- Palm side of a toy robot's closed right hand: fingers, thumb and half of the wrist. It carries nothing.
- Datum: end face of the forearm, on the wrist's axis.
- Forearm: end wall 3 mm thick with a 10.2 mm hole. The hand turns in it by hand, without end. The forearm closes round the wrist in two halves.
- A 10 × 2 mm rubber ring inside that wall, squeezed to 1.6 mm, holds the hand where it is set.
- Back-of-hand plate: meets this piece in a plane through the wrist's axis; up to 40 mm wide, 36 mm long. Its 4.8 mm screw boss stands 1 mm past the joint, 11.5 mm below the datum and 2 mm off the axis; 2.3 × 8 mm screw from the palm.
- A child pulls the hand with 70 N; half reaches this piece.
- One a robot: 150,000 a year.

The forearm closes round the wrist, so half of a flanged stem can be moulded straight onto the palm. The stem has a 5 mm radius; its flange, 7 mm in radius, begins 4.5 mm inside the forearm and leaves the ring its 1.6 mm. The stem is hollow with a wall of about 2 mm, some 25 mm² in this half, so 35 N pulls it with 1.4 MPa.

I mould it in ABS with 1.8 mm walls. Free fingers would need slides. These are curled onto the palm as four stepped blocks up to 21 mm deep, each narrowing away from the joint, so they leave a plain two-part mould. Solid, they would sink; two pockets from the joint side, each serving two fingers, hollow them out. The third finger from the thumb shares its pocket with the shorter fourth, under which it ends 14.3 mm from the joint. That depth would leave the third 4.1 mm of ABS at its front, over twice the wall, which would sink. So the pocket is stepped 2 mm deeper under the third finger alone, to 16.3 mm, which leaves 2.1 mm.

The screw's head lies in a well in the palm. The inner end of the well is a socket for the plate's boss, which locates the halves. The gate is on the joint at the knuckles.

The part in FreeCAD (millimetres):

```python
"""Right fist."""

import math

import FreeCAD as App
import Part
from FreeCAD import Vector


def slope(degrees):
    return math.tan(math.radians(degrees))


def oblong(x0, y0, x1, y1):
    return (x0, y0), (x1, y0), (x1, y1), (x0, y1)


WALL = 1.8
DRAFT, END_DRAFT, RIB_DRAFT = 1.0, 1.5, 0.6
LEAD_IN = 0.3
TALL = 45  # higher than any half shell
CLEAR_D, WELL_D = 2.6, 5.0
BOSS_D, WELL_BOSS_D = 4.8, 7.4
SPIGOT_H, SCREW_SEAT = 1.0, 2.6
FIT = 0.1  # a side, where one moulding locates in another
PLAY = 0.2  # in running fits
ROUND = ((0.005, 0.3, 0), (0.1, 0.72, 0), (0.34, 1, 0), (0.45, 1, 0))
FULL = ((0.005, 0.35, 0), (0.04, 0.75, 0), (0.2, 1, 0), (0.4, 1, 0))
BEVELLED = ((0.02, 0.7, 0.2), (0.22, 1, 0.2))
RING_BORE = 10
RING_GAP = 1.6
WRIST_WALL = 3  # the forearm's end takes the pull on the hand
WRIST_R, WRIST_FLANGE_R, WRIST_FLANGE = RING_BORE / 2, 7, (WRIST_WALL + RING_GAP - FIT, WRIST_WALL + 4)
HAND_OUTLINE = ((-36, -14.6, 17.2), (-33.5, -15.8, 18.8), (-25, -17, 20), (-16.5, -17, 18), (-6, -14.6, 14.5), (-0.15, -12.5, 12.8))
PALM = tuple((*row, h) for row, h in zip(HAND_OUTLINE, (9, 11, 12, 12, 11, 9)))
FINGERS = ((-15.2, -6.3, 21), (-7.3, 2, 20.6), (1, 10.2, 18.4), (9.2, 17.8, 16.4))  # (from, to, curl)
KNUCKLE_Y, KNUCKLE_Z, FINGER_BEND_Y, FINGER_TIP_Y = -36.8, 8.5, -31.6, -17.4
THUMB = ((-24, -18.6, -10, 16), (-21, -19.8, -8, 19), (-14, -20, -8, 17), (-8, -18.8, -8, 12), (-4, -16.6, -8, 8))
GRIP_HOLE, GRIP_HOLE_DEEP = (-30.6, -26.6), 7  # beside the thumb
HAND_SCREW = (2, -11.5)


def control_points(near):
    """The control polygon of a section, from the seam on one side over the top to the seam on the other."""
    corners = [(0, 0, 0), *near, *((1 - x, z, r) for x, z, r in near[::-1]), (1, 0, 0)]
    points = [(0, 0)]
    for a, (x, z, r), b in zip(corners, corners[1:], corners[2:]):
        toward = [(x + (p[0] - x) * r, z + (p[1] - z) * r) for p in (a, b)]
        points += [toward[0], (x, z), toward[1]] if r else [(x, z)]
    return [*points, (1, 0)]


def row_at(rows, y):
    """(x from, x to, height) at y, on curves through the rows that never overshoot them."""
    rates = [[(v - u) / (b[0] - a[0]) for u, v in zip(a[1:], b[1:])] for a, b in zip(rows, rows[1:])]
    slopes = [rates[0], *([2 * p * q / (p + q) if p * q > 0 else 0 for p, q in zip(a, b)] for a, b in zip(rates, rates[1:])), rates[-1]]
    k = min(max(sum(r[0] <= y for r in rows) - 1, 0), len(rows) - 2)
    h = rows[k + 1][0] - rows[k][0]
    t = min(max((y - rows[k][0]) / h, 0), 1)
    return [(1 + 2 * t) * (1 - t) ** 2 * a + t * (1 - t) ** 2 * h * p + t * t * (3 - 2 * t) * b + t * t * (t - 1) * h * q
            for a, b, p, q in zip(rows[k][1:], rows[k + 1][1:], slopes[k], slopes[k + 1])]


def inset_row(rows, y, wall):
    """The row at y of the surface that lies wall inside the skin."""
    turns = [math.radians(a) for a in range(-85, 86, 5)] if wall else [0]
    near = [(row_at(rows, y + wall * math.sin(a)), wall * math.cos(a)) for a in turns]
    return max(r[0] + w for r, w in near), min(r[1] - w for r, w in near), min(r[2] - w for r, w in near)


def body(rows, near, wall=0, faceted=False):
    """A drafted half body lofted through rows. With wall: the room inside it, which runs a little past the seam."""
    first, last = rows[0][0] + wall, rows[-1][0] - wall
    if faceted:
        stations = [first, *(r[0] for r in rows if first + 0.5 < r[0] < last - 0.5), last]
    else:
        fine = []
        for k in range(121):
            y = first + (last - first) * k / 120
            fine.append((y, *inset_row(rows, y, wall)))
        run = [0]
        for a, b in zip(fine, fine[1:]):
            run.append(run[-1] + math.hypot(b[0] - a[0], max(abs(v - u) for u, v in zip(a[1:], b[1:]))))
        count = 2 * len(rows) + 1
        stations = []
        for k in range(count + 1):
            s = run[-1] * k / count
            i = min(sum(r <= s for r in run) - 1, 119)
            stations.append(fine[i][0] + (fine[i + 1][0] - fine[i][0]) * (s - run[i]) / (run[i + 1] - run[i]))
    shape = control_points(near)
    knots = list(range(len(shape) - 2))
    mults = [4] + [1] * (len(knots) - 2) + [4]
    sections = []
    for y in stations:
        x0, x1, high = inset_row(rows, y, wall)
        tilt = slope(END_DRAFT) * (first + last - 2 * y) / (last - first)
        flat = [Vector(x0 + (x1 - x0) * u + (1 - 2 * u) * slope(DRAFT) * high * v, y + tilt * high * v, high * v) for u, v in shape]
        for end, inner in ((0, 1), (-1, -2)):
            flat[end] = flat[end] - (flat[inner] - flat[end]) * (1 / flat[inner].z)
        curve = Part.BSplineCurve()
        curve.buildFromPolesMultsKnots(flat, mults, knots, False, 3)
        sections.append(Part.Wire([curve.toShape(), Part.makeLine(flat[-1], flat[0])]))
    loft = Part.makeLoft(sections, True, faceted, False, 8)
    return loft.common(Part.makeBox(200, 200, 100, Vector(-100, -100, -0.5 if wall > 0 else 0)))


def inset(points, by):
    """The outline with every side moved inward."""
    turn = math.copysign(1, sum(a[0] * b[1] - b[0] * a[1] for a, b in zip(points, (*points[1:], points[0]))))
    corners = [Vector(x, y, 0) for x, y in points]
    moved = []
    for k, p in enumerate(corners):
        ways = (p - corners[k - 1]).normalize(), (corners[(k + 1) % len(corners)] - p).normalize()
        a, b = (Vector(-w.y, w.x, 0) * turn for w in ways)
        q = p + (a + b) * (by / (1 + a.dot(b)))
        moved.append((q.x, q.y))
    return tuple(moved)


def rim(points, z):
    return Part.makePolygon([Vector(x, y, z) for x, y in (*points, points[0])])


def stack(*levels):
    """A faceted solid through levels of (outline, height)."""
    return Part.makeLoft([rim(points, z) for points, z in levels], True, True)


def pad(points, base, top, draft):
    """An outline at the height base, raised or sunk to top with draft; a negative draft widens it."""
    return stack((points, base), (inset(points, abs(top - base) * slope(draft)), top))


def turned(profile, at):
    """A profile of (radius, z), revolved about an upright axis."""
    wire = Part.makePolygon([Vector(at[0] + r, at[1], z) for r, z in (*profile, profile[0])])
    return Part.Face(wire).revolve(Vector(*at, 0), Vector(0, 0, 1), 360)


def well_boss(at):
    """The boss round a screw's well, with a socket that leads in the other half's spigot."""
    socket = BOSS_D / 2 + FIT
    return turned([(0, SPIGOT_H), (socket, SPIGOT_H), (socket + FIT / 4, SPIGOT_H / 2), (socket + LEAD_IN + FIT, 0), (WELL_BOSS_D / 2, 0), (WELL_BOSS_D / 2 + TALL * slope(RIB_DRAFT), TALL), (0, TALL)], at)


def well(at, seat=SCREW_SEAT, base=-1):
    return turned([(0, base), (CLEAR_D / 2, base), (CLEAR_D / 2, seat), (WELL_D / 2, seat), (WELL_D / 2 + TALL * slope(RIB_DRAFT), TALL), (0, TALL)], at)


def wrist_stem():
    low, high = WRIST_FLANGE
    profile = rim(((0, -1.5), (WRIST_R, -1.5), (WRIST_R, low), (WRIST_FLANGE_R, low + PLAY), (WRIST_FLANGE_R, high - 0.4), (0, high)), 0)
    return Part.Face(profile).revolve(Vector(0, 0, 0), Vector(0, -1, 0), 180)


def finger(x0, x1, curl):
    """A curled finger with a plain bend at its knuckle."""
    def outline(tip, by):
        return inset(((x0, FINGER_TIP_Y), (x0, tip + 1.3), (x0 + 1.3, tip), (x1 - 1.3, tip), (x1, tip + 1.3), (x1, FINGER_TIP_Y)), by)
    return stack((outline(KNUCKLE_Y, 0), 0), (outline(KNUCKLE_Y + PLAY, FIT), KNUCKLE_Z), (outline(FINGER_BEND_Y, 3 * FIT), curl - 1), (outline(FINGER_BEND_Y + 0.2, 1.3), curl))


def finger_room(first, second, less=0):
    """The room inside two fingers, or a step in it for one, which is less wide all round."""
    def outline(tip, by):
        return inset(oblong(first[0], tip + 0.8, second[1] + 0.3, FINGER_TIP_Y), WALL + by + less)
    return stack((outline(KNUCKLE_Y, -FIT), -0.8), (outline(KNUCKLE_Y + PLAY, 0), KNUCKLE_Z - 0.5), (outline(FINGER_BEND_Y - 0.6, PLAY), second[2] - WALL - 0.3))


def hand_skin():
    skin = body(PALM, BEVELLED, faceted=True).multiFuse([body(THUMB, FULL), wrist_stem()]).removeSplitter()
    skin = skin.multiFuse([finger(*f) for f in FINGERS]).removeSplitter()
    return skin.cut(well(HAND_SCREW))


def hand_hollow():
    hollow = body(PALM, BEVELLED, wall=WALL, faceted=True)
    wrist = tuple((y, -WRIST_R, WRIST_R, WRIST_R) for y in (-6, WRIST_FLANGE[1] + 3))
    hollow = hollow.fuse(body(wrist, ROUND, wall=WALL + PLAY, faceted=True))
    hollow = hollow.fuse(body(THUMB, FULL, wall=WALL))
    hollow = hollow.multiFuse([finger_room(*FINGERS[:2]), finger_room(*FINGERS[2:]), pad(oblong(-TALL, GRIP_HOLE[0], THUMB[0][2], GRIP_HOLE[1]), -1, GRIP_HOLE_DEEP, 3)])
    hollow = hollow.fuse(finger_room(FINGERS[2], FINGERS[2], PLAY))  # the third finger is deeper than the fourth, and would sink
    return hollow.removeSplitter().cut(well_boss(HAND_SCREW))


result = hand_skin().cut(hand_hollow()).removeSplitter()
Part.show(result)
```
